This part bolts a small gas-line adapter to a CF16 vacuum port and carries the adapter's tubular stub. Distances run from the sealing face.

- Port: six M4 screws on 27 mm; at most 34 mm across, 7.0 to 7.5 mm thick.
- Copper gasket: 21.3 mm outside, 16.2 mm inside, 2 mm thick. Knife tip on 18.3 mm, 0.6 to 0.7 mm deep, outer flank 20° to the face.
- Stub: stainless, 6.37 mm outside, 4.8 mm bore, on the axis. It enters from the back and ends 1.2 mm deep. The joint is permanent, leak-tight and free of gas pockets on the vacuum side.
- Side load: 100 N on the stub's assembly, 40.7 mm from the face.
- 1e-9 mbar, dry gases, -196 to 300 °C.
- Helium must reach the gasket's rim for leak tests.
- 2,000 a year. The lathe can't profile a sloping flank in a recess.

The port sets most of the face, so the real design work is the stub's joint. The hole is reamed to 6.35 mm, 0.02 mm under the stub. The tight fit carries the side load over about 5.6 mm of length and spares the weld. The weld goes on the vacuum side, where it closes the crevice. A groove 2 mm wide and 1 mm deep leaves a lip 0.83 mm thick, close to the stub's 0.79 mm wall, so both melt evenly.

304 suits dry gas and welds well. The disc is turned from 35 mm bar to 33.8 × 7.3 mm; holes, groove and slots are milled. The lathe can't profile the knife edge's flanks, so form tools ground to their angles cut them last, plunged straight in along the axis. Grinding is out: the outer flank falls straight to the wall of the 21.4 mm recess, and a wheel has no room to run out in that 70° corner.

Two leak-test slots run between the bolt holes. At 0.5 mm deep they stay above the knife tip at 0.65 mm.

The part in FreeCAD (millimetres):

```python
"""Flange. Sealing face on z = 0."""

from math import cos, pi, radians, sin, tan
import FreeCAD as App
import Part
from FreeCAD import Vector


def run(d1, d2, angle):
    """Length of a cone from diameter d1 to d2, its side at this angle to the axis."""
    return abs(d2 - d1) / 2 / tan(radians(angle))


FLANGE_D, FLANGE_T, FLANGE_CHAMFER = 33.8, 7.3, 0.6
BOLT_CIRCLE, BOLT_COUNT, BOLT_HOLE, BOLT_CHAMFER = 27, 6, 4.4, 0.15
RIM_GROOVE_R, RIM_GROOVE_DEPTH = 1.5, 0.2
STUB_HOLE, STUB_HOLE_CHAMFER = 6.35, 0.2  # reamed H7 for a 1/4 inch weld end
RECESS_D, RECESS_DEPTH = 21.4, 1.2  # takes the CF16 copper gasket
KNIFE_D, KNIFE_DEPTH = 18.3, 0.65
KNIFE_OUTER_ANGLE, KNIFE_INNER_ANGLE = 70, 20  # flanks, to the axis
WELD_LIP_D, WELD_GROOVE_W, WELD_GROOVE_DEPTH = 8, 2, 1  # the lip melts with the stub's wall
LEAK_SLOT_W, LEAK_SLOT_DEPTH = 1.5, 0.5  # lets helium reach the gasket
KNIFE_ROOT_DEPTH = KNIFE_DEPTH + run(KNIFE_D, RECESS_D, KNIFE_OUTER_ANGLE)
FLOOR_D = KNIFE_D - 2 * (RECESS_DEPTH - KNIFE_DEPTH) * tan(radians(KNIFE_INNER_ANGLE))


def half_section(points):
    """Points of a turned outline, from (diameter, z) pairs."""
    return [Vector(d / 2, 0, z) for d, z in points]


disc = Part.makeCylinder(FLANGE_D / 2, FLANGE_T)
rims = [e for e in disc.Edges if isinstance(e.Curve, Part.Circle)]
disc = disc.makeChamfer(FLANGE_CHAMFER, rims)
flange = disc.cut(Part.makeTorus(FLANGE_D / 2 + RIM_GROOVE_R - RIM_GROOVE_DEPTH, RIM_GROOVE_R,
                                 Vector(0, 0, FLANGE_T / 2)))

# Gasket recess with the knife edge
outline = half_section([(0, 0), (RECESS_D, 0), (RECESS_D, KNIFE_ROOT_DEPTH), (KNIFE_D, KNIFE_DEPTH),
                        (FLOOR_D, RECESS_DEPTH), (0, RECESS_DEPTH)])
recess = Part.Face(Part.makePolygon(outline + outline[:1]))
flange = flange.cut(recess.revolve(Vector(0, 0, 0), Vector(0, 0, 1), 360))

# Groove that leaves the weld lip
floor = Vector(0, 0, RECESS_DEPTH)
groove = Part.makeCylinder(WELD_LIP_D / 2 + WELD_GROOVE_W, WELD_GROOVE_DEPTH, floor)
groove = groove.cut(Part.makeCylinder(WELD_LIP_D / 2, WELD_GROOVE_DEPTH, floor))
flange = flange.cut(groove)

# Two leak-test slots
flange = flange.cut(Part.makeBox(LEAK_SLOT_W, FLANGE_D, LEAK_SLOT_DEPTH,
                                 Vector(-LEAK_SLOT_W / 2, -FLANGE_D / 2, 0)))

flange = flange.cut(Part.makeCylinder(STUB_HOLE / 2, FLANGE_T))
flange = flange.cut(Part.makeCone(STUB_HOLE / 2, STUB_HOLE / 2 + STUB_HOLE_CHAMFER, STUB_HOLE_CHAMFER,
                                  Vector(0, 0, FLANGE_T - STUB_HOLE_CHAMFER)))

# Bolt holes, chamfered on both faces
for i in range(BOLT_COUNT):
    a = 2 * pi * i / BOLT_COUNT
    center = Vector(BOLT_CIRCLE / 2 * cos(a), BOLT_CIRCLE / 2 * sin(a), 0)
    flange = flange.cut(Part.makeCylinder(BOLT_HOLE / 2, FLANGE_T, center))
bolt_edges = [e for e in flange.Edges
              if isinstance(e.Curve, Part.Circle) and abs(e.Curve.Radius - BOLT_HOLE / 2) < 1e-6]
flange = flange.makeChamfer(BOLT_CHAMFER, bolt_edges)

result = flange
Part.show(result)
```
